In the robot's wrist, motion turns a corner through a pair of mitre gears and goes on by toothed belt. We need the short shaft that carries one such gear and one pulley. It appears three times in each robot, so 1,200 a year.

All distances run from the point where the gears' axes meet:
- gear: 15 mm bore, its hub ends at 46 mm, followed by a 0.5 mm shim; on two of the three shafts it has module 2, 20 teeth and a 9 mm face, on the third module 2.5 and 26 teeth
- oil seal for a 25 mm shaft: from 48 to 55 mm
- ball bearing 25 × 47 × 12: from 55 mm, free to float in its housing
- ball bearing 25 × 52 × 15: from 78 mm, which locates the shaft
- pulley: 25 mm bore, 32 mm long, from 93 mm

Nothing of it may come nearer to the crossing point than 15 mm. It runs at 3,000 rpm and passes up to 22 N m either way, with gear oil on the gear's side.

The neighbours fall into a row, so the shaft is a turned piece with a collar between its two bearings. The collar is 30 mm in diameter and 11 mm long, and fills the gap from 67 to 78 mm. Each bearing is pressed on from its own end against it. The seal follows from the gear's end, over the step at 46.5 mm. A 0.5 mm chamfer there would be too short and steep to lead its lip on, and could cut it. So a cone of 30° rises from 22.5 mm at the step to the full 25 mm at 48.7 mm, short of where the lip runs.

The gear's seat is 15 mm in diameter. Its shim rests on the step to 25 mm, at 46.5 mm, so a different shim sets the mesh.

Parallel keys carry the torque: 5 × 5 × 20 mm in the gear and 8 × 7 × 25 mm in the pulley. The thin end is the weak one. Counting only the 12 mm left beside the keyseat, 22 N m make 65 N/mm² of torsion.

Bending asks more, for the gear overhangs. At the smaller gear's mean radius of 16.8 mm, 22 N m push with 1,310 N, about 30 mm from the step. That bends the shaft by 39 N m, which is 128 N/mm² in the 14.6 mm that the undercut leaves at the step, or 142 N/mm² with the torsion there. Key, pressed hub and undercut follow each other along the shaft, and the worst of them raises this about threefold, to 430 N/mm². Quenched and tempered 42CrMo4 bears some 500 N/mm² in a turning shaft, so it holds in both directions, but with no great reserve.

The shaft is 108 mm long, from 16 to 124 mm, so it ends 1 mm inside the pulley. The seats are ground, and the seal's track is hardened against wear. In a plain inner corner a grinding wheel would leave a radius, on which the shim rides up, and a truly sharp corner would be the first to crack. So the corners at 46.5, 67 and 78 mm each have an undercut DIN 509 F 0.6 × 0.2. At the step it leaves the shim a flat face from 17.3 mm outward. Its own radius still ends 0.07 mm outside the gear's seat, so the shim needs a 0.15 mm chamfer on its inner edge, on the side toward the step, or it rides up there too.

The part in build123d (millimetres):

```python
"""Cross shaft. Its thin end is at z = 0, which lies 16 mm from the point where the gears' axes meet."""

import math
from functools import cache
from typing import NamedTuple
from build123d import *

class Cut(NamedTuple):
    """Machined features of one size. They open toward `way` at `level`; `at` holds their other two coordinates."""
    kind: str  # drill, tap, ream, spot (flat bottom), bore, or pocket (`at` is then its outline)
    d: float
    depth: float
    way: str
    level: float
    at: list = [(0, 0)]
    fine: float = 0  # a tap's pitch, if not the coarse one
    frame: Location = Location()  # for a hole that lies askew
    sealed: bool = False  # a bore whose mouth leads a seal in
    chip_room: float = 3  # pitches of drilled hole under a tap

    @property
    def pitch(self):
        return self.fine or PITCH[self.d]

    @property
    def mouths(self):
        return [self.frame * on(self.way, self.level, p) for p in self.at]


class Turned(NamedTuple):
    """A round piece as steps of (diameter, length) from z = 0 up."""
    outside: list
    inside: list = []
    set_screw: float = 0  # its height in a keyed wheel
    sealed: bool = False  # the top of its bore leads a seal in


def polar(r, angle, centre=(0, 0)):
    return centre[0] + r * math.cos(math.radians(angle)), centre[1] + r * math.sin(math.radians(angle))


PRESS = 0.012  # k5 seats of bearings and keyed hubs
LEAD_IN = 0.5
SEAL_LEAD, SEAL_LEAD_ANGLE = 4, 20  # the cone over which a seal or a ring of needles slides on
SEAL_FLARE = SEAL_LEAD * math.tan(math.radians(SEAL_LEAD_ANGLE))
STEP_CONE = (1.25, 2.2)  # depth and length of the seal's lead-in at the step; a longer one would reach under its lip
UNDERCUT = [(0.2, 2.75, 0), (-0.2, 1.25, 0), (0.4, 0.5, 0.6), (1.85, 0.1, 0)]  # DIN 509 F 0.6 x 0.2, as circles: outward and along the seat from its corner, radius
PITCH = {3: 0.5, 4: 0.7, 5: 0.8, 6: 1, 8: 1.25, 10: 1.5, 12: 1.75, 16: 2, 20: 2.5, 24: 3}
KEY = {15: (5, 5, 20, 3), 24: (8, 7, 32, 4), 25: (8, 7, 25, 4), 30: (6, 4, 16, 2.2), 32: (10, 8, 32, 5), 45: (6, 4, 22, 2.2), 110: (10, 8, 28, 5)}  # DIN 6885, by shaft: width, height, length, depth; sizes 30, 45 and 110 take smaller keys for their thin walls
CROSS_SHAFT = Turned([(15 + PRESS, 30.5), (25 + PRESS, 20.5), (30, 11), (25 + PRESS, 46)])
WAY = {s + n: Vector(*(float(s + "1") * (n == m) for m in "XYZ")) for s in "+-" for n in "XYZ"}


def point(way, level, at=(0, 0)):
    """The point at `level` along an axis whose other two coordinates are `at`."""
    k = "XYZ".index(way[-1])
    return Vector(*at[:k], level, *at[k:2])


def on(way, level, at=(0, 0), turn=0):
    """A place whose z points along `way`."""
    return Plane(point(way, level, at), x_dir=(0, 1, 0) if way[1] == "X" else (1, 0, 0), z_dir=WAY[way]).location * Rot(0, 0, turn)


def band(outline, axis="Z", level=0):
    """The face inside an outline of circles, square to an axis."""
    return Face(Wire(band_edges(outline, axis, level)))


def band_edges(outline, axis="Z", level=0):
    circles = [(*c, 0)[:3] for c in outline]
    normals = [math.degrees(math.atan2(b[1] - a[1], b[0] - a[0]) - math.acos((a[2] - b[2]) / math.dist(a[:2], b[:2]))) for a, b in zip(circles, circles[1:] + circles[:1])]
    touch = lambda c, angle: point(axis, level, polar(c[2], angle, c))
    edges = []
    for k, c in enumerate(circles):
        before, after = normals[k - 1], normals[k]
        sweep = (after - before) % 360 if c[2] > 0 else -((before - after) % 360)
        if c[2]:
            edges.append(Edge.make_three_point_arc(touch(c, before), touch(c, before + sweep / 2), touch(c, after)))
        edges.append(Edge.make_line(touch(c, after), touch(circles[(k + 1) % len(circles)], after)))
    return edges


def lathe(section, mode=Mode.ADD):
    """Revolves (radius, z) corners or circles about z."""
    return revolve(band(section, "Y"), Axis.Z, mode=mode)


def stepped(steps, side):
    """(radius, z) along steps, with a lead-in at each free edge; side is 1 outside and -1 in a bore."""
    line, z = [], 0
    for k, (d, length) in enumerate(steps):
        free = [not 0 <= j < len(steps) or side * (d - steps[j][0]) > 4 * LEAD_IN and not is_groove(steps, j, side) for j in (k - 1, k + 1)]
        line += [(d / 2 - side * LEAD_IN, z), (d / 2, z + LEAD_IN)] if free[0] else [(d / 2, z)]
        z += length
        line += [(d / 2, z - LEAD_IN), (d / 2 - side * LEAD_IN, z)] if free[1] else [(d / 2, z)]
    return line


def is_groove(steps, k, side=1):
    return 0 < k < len(steps) - 1 and all(side * (steps[j][0] - steps[k][0]) > 0 for j in (k - 1, k + 1))


def length_of(piece):
    return sum(length for _, length in piece.outside)


def seal_lead(d, top=0):
    """(radius, z) down the mouth of a bore that takes a seal."""
    return [(d / 2 + SEAL_FLARE, top), (d / 2, top - SEAL_LEAD)]


def turn(piece):
    """Revolves a Turned piece."""
    bore = stepped(piece.inside, -1)[::-1] or [(0, length_of(piece)), (0, 0)]
    if piece.sealed:
        bore[:2] = seal_lead(piece.inside[-1][0], length_of(piece))
    return lathe(stepped(piece.outside, 1) + bore)


def undercut(d, z, way):
    """Relieves the corner between a shoulder at z and a ground seat, which lies above it (1) or below (-1)."""
    place = lambda outline: [(d / 2 + u, z + way * v, *r) for u, v, *r in outline][::way]
    lathe(place([(-0.1, -0.1), (0.3, -0.1), (0.3, 0.3), (-0.1, 0.3)]))  # fills the corner, for the arc passes 0.04 clear of it and would leave a nick
    lathe(place(UNDERCUT), Mode.SUBTRACT)


def drilled(cut):
    """Diameter and full depth of the drilled hole, which a tap or reamer may follow."""
    if cut.kind == "tap":
        return round(cut.d - cut.pitch + 0.001, 1), cut.depth + cut.chip_room * cut.pitch
    return (cut.d - 0.3, cut.depth + 1) if cut.kind == "ream" else (cut.d, cut.depth)


def machine(cuts):
    """Takes holes, seats and pockets out of the part. Drilled holes end in the drill's point."""
    for cut in cuts:
        if cut.kind == "pocket":
            extrude(band(cut.at, cut.way, cut.level), cut.depth, dir=-WAY[cut.way], mode=Mode.SUBTRACT)
            continue
        r, (core, deep) = cut.d / 2, drilled(cut)
        side = [(r + LEAD_IN, 0), (r, -LEAD_IN), (r, -deep)] if cut.kind == "bore" else [(r, 0), (r, -deep)]
        if cut.sealed:
            side[:2] = seal_lead(cut.d)
        if cut.kind in ("tap", "ream"):
            r, sized = core / 2, cut.depth if cut.kind == "tap" else deep
            side[-1:] = dict.fromkeys([(cut.d / 2, -sized), (r, -sized), (r, -deep)])
        tip = r * math.tan(math.radians({"drill": 20, "tap": 20, "ream": 31}.get(cut.kind, 0)))
        tool = Solid.revolve(band([(0, 0), *side, (0, -deep - tip)], "Y"), 360, Axis.Z)
        for mouth in cut.mouths:
            add(mouth * Rot(0, 0, 10) * tool, mode=Mode.SUBTRACT, clean=False)


def key_outline(shaft, z, length=0):
    width, length = KEY[shaft][0], length or KEY[shaft][2]
    return [(0, z + s * (length - width) / 2, width / 2) for s in (1, -1)]


def keyseat(shaft, z, length=0):
    return Cut("pocket", 0, KEY[shaft][3] + 1, "+X", shaft / 2 + 1, key_outline(shaft, z, length))


CROSS_KEYS = [(15, 16), (25, 94)]


@cache
def make_cross_shaft():
    (thin, step), (thick, track), (_, collar), _ = CROSS_SHAFT.outside
    depth, length = STEP_CONE
    with BuildPart() as shaft:
        turn(CROSS_SHAFT)
        lathe([(thick / 2 - depth, step), (thick / 2 + depth, step), (thick / 2 + depth, step + 2 * length)], Mode.SUBTRACT)  # leads the seal on
        for d, z, way in ((thin, step, -1), (thick, step + track, -1), (thick, step + track + collar, 1)):
            undercut(d, z, way)
        machine([keyseat(*key) for key in CROSS_KEYS])
    return shaft.part


result = make_cross_shaft()
```
